Please design a strap that joins the terminals of two neighbouring heating elements in series. It carries 5 A continuously, in hot air; allow 300 C at the terminals.

Each terminal is an upright M5 screw on a level steel tab, 14 mm wide. The two screws are nominally 73.5 mm apart and their tabs are level with each other. The elements are built up from fired ceramic and clamped by hand, so expect the distance to be out by up to 2 mm. A flat washer 12.7 mm across, a spring washer and a nut go on top. The strap must come off and go back on when an element is replaced. We need 3,000 a year.

Heat picks the material. Copper would conduct better but scales at 300 C and spoils its contacts; stainless 304 doesn't. Its higher resistance hardly matters here: at 300 C a strap of 14 x 0.8 mm has about 73.5 x 0.00092 / 11.2 = 0.006 ohm, which at 5 A gives off 0.15 W.

The width equals that of the tabs, for full contact. Each end has a slot of 8 x 5.5 mm instead of a round hole. An M5 screw can sit 1.5 mm off centre in it, so the two ends together take up 3 mm against the 2 mm expected. The 12.7 mm washer spans the slot. The strap runs 8 mm past each screw's nominal place, 89.5 mm in all.

It is a flat piece without bends, laser-cut from sheet and tumbled to take off the burr. At 3,000 a year that needs no die, and the 2 mm corner radii are safe to handle.

CAD program (OpenSCAD, mm):

```openscad
// Long link.

$fn = 96;

ROW_PITCH = 73.5;
STRIP_W = 14;
STRIP_T = 0.8;
LINK_END = 8;
LINK_SLOT = [8, 5.5];
CORNER_R = 2;

module rounded_rectangle(length, width, r) {
    offset(r = r)
        square([length - 2 * r, width - 2 * r], center = true);
}

module slot(length, width) {
    hull()
        for (side = [1, -1])
            translate([side * (length - width) / 2, 0])
                circle(d = width);
}

linear_extrude(height = STRIP_T)
    difference() {
        rounded_rectangle(ROW_PITCH + 2 * LINK_END, STRIP_W, CORNER_R);
        for (side = [1, -1])
            translate([side * ROW_PITCH / 2, 0])
                slot(LINK_SLOT[0], LINK_SLOT[1]);
    }
```
